The contacts of a transformer's tap changer work in oil behind a front opening. They are renewed from there, so the opening needs a removable oil-tight lid.

Sizes in mm, from the lower left corner of the compartment's front face:

- The opening spans 85 to 910 across and 52 to 698 up.
- A nitrile gasket lies in a groove in the face, which ends 19 outside the opening. The lid must close metal to metal over it.
- The face has 48 M12 threads, 20 deep: 44 evenly round a rectangle from 58 to 937 and 25 to 725, twelve to a side counting corners, and four at 58 and 937, 795 and 865 up.
- A second lid begins at 975 across; a roof overhangs at 910 up.
- A lifting lug is to stand at 495 across and 780 up, and a handle at 810 and 365.
- Pressure inside reaches 0.07 N/mm².
- Outdoors, -20 to 40 C.
- Yearly need: 60.

Oil at 0.07 N/mm² pushes on an area of about 847 x 668 mm inside the seal. That is 40 kN, or 0.9 kN for each of the 44 bolts round it.

The lid is a flat plate of mild steel, 12 mm thick. Across the 700 mm between bolt rows it bends with about 0.4 x 0.07 x 700² / 12² = 95 MPa, under half of the steel's 235. The groove is in the compartment's face, so the lid needs no machining: it is laser-cut, with 13.5 mm holes for the M12 bolts.

It measures 940 x 900, which leaves 10 mm to the next lid and 8 under the roof. It goes on well above the opening, so the lug can be welded clear of the sealing band; the four extra bolts hold that part down. The handle's place also lies inside the band.

At about 80 kg it is too heavy to lift off by hand, hence the lug.

The part in build123d (millimetres):

```python
"""Switch lid. The lower left corner of the compartment's front face is at x = -40, z = 2180; the lid's side at y = 12 lies on that face."""

from build123d import *

RIGHT = (1, 0, 0)
BACK = (0, 1, 0)
UP = (0, 0, 1)
CLEAR = {3: 3.2, 4: 4.5, 5: 5.5, 6: 6.6, 8: 9, 10: 11, 12: 13.5, 16: 18, 20: 22, 24: 26, 30: 33, 36: 39, 42: 45}  # clearance holes
SWITCH_LID_T = 12
SWITCH_LID = (-15, 925, 2182, 3082)
SWITCH_BOLT_LINE = (18, 897, 2205, 2905)
ADD = Mode.ADD
CUT = Mode.SUBTRACT


def rect(u0, u1, v0, v1, r=0):
    """A rectangle, with corners of radius r."""
    with BuildSketch() as s:
        with Locations(((u0 + u1) / 2, (v0 + v1) / 2)):
            Rectangle(abs(u1 - u0), abs(v1 - v0))
        if r:
            fillet(s.vertices(), r)
    return s.sketch


def prism(sketch, axis, a, b, mode=ADD):
    """Extrudes a sketch from a to b along an axis. Its u and v are y and z for "x", x and z for "y", x and y for "z"."""
    plane, way = {"x": (Plane.YZ.offset(a), RIGHT), "y": (Plane.XZ.offset(-a), BACK), "z": (Plane.XY.offset(a), UP)}[axis]
    extrude(plane.location * sketch, amount=b - a, dir=way, mode=mode)


def rounds(d, axis, a, b, places=((0, 0),), mode=ADD):
    with BuildSketch() as s:
        with Locations(*places):
            Circle(d / 2)
    prism(s.sketch, axis, a, b, mode)


def holes(d, axis, a, b, places=((0, 0),)):
    rounds(d, axis, a, b, places, CUT)


def spread(a, b, n):
    return [a + (b - a) * k / (n - 1) for k in range(n)]


def border(u0, u1, v0, v1, nu, nv):
    """Bolt places round a rectangle, nu and nv to a side."""
    return [(u, v) for u in spread(u0, u1, nu) for v in (v0, v1)] + [(u, v) for u in (u0, u1) for v in spread(v0, v1, nv)[1:-1]]


SWITCH_BOLTS = border(*SWITCH_BOLT_LINE, 12, 12) + [(x, z) for x in SWITCH_BOLT_LINE[:2] for z in (2975, 3045)]
edge = SWITCH_LID
t = SWITCH_LID_T
bolts = SWITCH_BOLTS
window = None

with BuildPart() as p:
    prism(rect(*edge, 10), "y", 0, t)
    if window:
        prism(rect(*window), "y", 0, t, CUT)
    holes(CLEAR[12], "y", 0, t, bolts)

result = p.part
```
